A tall cabinet is screwed to its base through flanges of 1 mm steel, turned inward at the foot of each side wall. This part lies on the flange and reinforces it at each screw.

Measure from the screw's axis. The wall's inner face is 11 mm outward, and the flange's bend begins at 10 mm. The flange's free edge is 10 mm inward. Along the wall there are 17 mm free each way. The M5 screw has a 10 mm washer under its head, and its length leaves at most 3.7 mm for this part.

With the base held down, a 53 N push at the roof, 1610 mm up, must be borne by two screws 121 mm from the heel. Each gets 53 × 1610/(2 × 121) = 353 N, which comes up through the middle of the wall, 11.5 mm from the screw. The air is humid. Four per cabinet make 800 a year.

The wall pulls up 11.5 mm from the screw, so the metal beside the screw is bent by 353 × 11.5 = 4060 N mm. Over 20.5 mm of width, the bare 1 mm flange would see about 1190 MPa and fold up.

The plate is therefore 3 mm thick and 26 mm long along the wall. Across its 5.5 mm hole 20.5 mm of width remain, and 4060/(20.5 × 3²/6) gives 132 MPa. Soft DC01 can yield from 140 MPa. A 2 mm plate would reach 297 MPa, and more than 3.7 mm would rob the screw of thread.

Its width is 19 mm. That brings it within 0.5 mm of the flange's bend, so almost no thin flange is left to bend on its own, and it still lies flat.

It is a flat blank of DC01, laser cut with 2 mm corners. The same steel as the flange lets it be spot welded on and powder coated with the cabinet.

The model, in CadQuery:

```python
"""Foot plate. Welded on a side's foot flange; it takes the screw's pull right up to the wall"""

import cadquery as cq

PLATE_CORNER = 2
M5_CLEAR = 5.5
BOLT_PLATE, BOLT_PLATE_T = (26, 19), 3  # length along the wall and width across the flange; thickness

plate = (
    cq.Workplane("XY")
    .rect(*BOLT_PLATE)
    .extrude(BOLT_PLATE_T)
    .edges("|Z")
    .fillet(PLATE_CORNER)
    .faces(">Z")
    .workplane()
    .hole(M5_CLEAR)
)

result = plate
```
